This is the wall between the fan and the removable dust cup of a robot's vacuum. The datum is the fan's axis in the seam plane. Above, a 64 mm impeller runs 1.5 mm clear, its warm motor on four M3 posts at 56 × 52 mm; the housing has pilots for 2.9 mm screws at ±52, ±16 mm.

Below, the cup's mouth is 121.2 × 85.2 mm inside, corners 31.6 mm. A ledge 15 mm down meets 3 mm foam, which is glued under this wall and is to be squeezed by a third. At the rear, a window 21 mm wide and 4 mm high, its top 4.2 mm down, hooks the cup. In front slides a catch 12 mm wide, reaching 9 mm down, whose spring seats 41 mm ahead of the axis. A filter cuff, 37 mm inside and 7 mm long, hangs round the air inlet. A full cup, jolted, pulls with 15 N. Ten a year.

So many features on one wall, ten times a year, call for printing. I take ABS, which softens later than PETG and suits a wall bolted to a warm motor.

It is a 3 mm plate with a 4 mm thick lip round it, 0.5 mm clear of the cup's mouth. The lip reaches 13 mm down, which leaves 2 mm for the 3 mm foam. Its lower outside edge is chamfered to help the cup on.

The air passes a 32 mm eye. Around it a 38 mm spigot stands 10 mm proud below the plate and stretches the filter's cuff by 1 mm. A tongue 20 mm wide and 3 mm thick sticks out 2.3 mm behind and hooks 1.8 mm into the cup's wall. In front, a solid block holds a pocket 12.6 mm wide and 9 mm deep for the catch and its spring. Bosses round the housing screws sink their heads, clear of the foam.

The model, in CadQuery:

```python
"""Fan shroud. Bulkhead between cup and housing; its top face is at the seam.

+x is forward, and the origin lies 37 mm ahead of the fan's axis.
"""

import cadquery as cq

M3_CLEAR = 3.4
SHELL = 2.4
SEAM_SECTION = (90, -100, 26, 34)  # width, back, front, corner radius
FAN_X = (SEAM_SECTION[1] + SEAM_SECTION[2]) / 2
SHROUD_T, SHROUD_LIP, LIP_WALL, SHROUD_PLAY, EYE_D, SPIGOT_D = 3, 13, 4, 0.5, 32, 38
HOOK_Z, HOOK_DEPTH, TONGUE_W, TONGUE_T, CATCH_W, CATCH_PLAY = -4.2, 1.8, 20, 3, 12, 0.3
CATCH_BACK = 4
CATCH_FOOT = -9
SHROUD_SCREWS = [(FAN_X + x, y) for x in (-52, 52) for y in (-16, 16)]
FAN_GRID = (56, 52)


def corners(size, x=0, y=0):
    return [(x + i * size[0] / 2, y + j * size[1] / 2) for i in (-1, 1) for j in (-1, 1)]


FAN_POSTS = corners(FAN_GRID, FAN_X)


def section(width, back, front, radius, inset=0, top=0):
    """A block of the rounded section, as deep as the lip, down from top."""
    return (
        cq.Workplane("XY", origin=((front + back) / 2, 0, top))
        .rect(front - back - 2 * inset, width - 2 * inset)
        .extrude(-SHROUD_LIP)
        .edges("|Z")
        .fillet(radius - inset)
    )


inset, (_, back, front, _) = SHELL + SHROUD_PLAY, SEAM_SECTION
under = cq.Workplane("XY", origin=(0, 0, -SHROUD_T))

hollow = (
    section(*SEAM_SECTION, inset + LIP_WALL, -SHROUD_T)
    .cut(under.pushPoints([(FAN_X, 0)]).circle(SPIGOT_D / 2).extrude(-SHROUD_LIP))
    .cut(under.pushPoints(SHROUD_SCREWS).circle(11 / 2).extrude(-SHROUD_LIP))
    .cut(
        under.center(CATCH_BACK - SHELL + front / 2, 0)
        .rect(front, 2 * CATCH_W)
        .extrude(-SHROUD_LIP)
    )
)

# pocket for the catch and its spring
pocket = (
    cq.Workplane("XY")
    .center(CATCH_BACK + front / 2, 0)
    .rect(front, CATCH_W + 2 * CATCH_PLAY)
    .extrude(CATCH_FOOT)
)

# tongue
tongue = (
    cq.Workplane("XY", origin=(back + SHELL - HOOK_DEPTH, 0, HOOK_Z))
    .center((HOOK_DEPTH + LIP_WALL) / 2, 0)
    .rect(HOOK_DEPTH + LIP_WALL, TONGUE_W)
    .extrude(-TONGUE_T)
)

result = (
    section(*SEAM_SECTION, inset)
    .faces("<Z")
    .edges()
    .chamfer(SHROUD_PLAY)
    .cut(hollow)
    .cut(pocket)
    .union(tongue)
    .copyWorkplane(cq.Workplane("XY"))
    .pushPoints([(FAN_X, 0)])
    .hole(EYE_D, SHROUD_LIP)
    .copyWorkplane(cq.Workplane("XY"))
    .pushPoints(FAN_POSTS + SHROUD_SCREWS)
    .hole(M3_CLEAR, SHROUD_T)
    .copyWorkplane(under)
    .pushPoints(SHROUD_SCREWS)
    .hole(6.2, SHROUD_LIP)
)
```
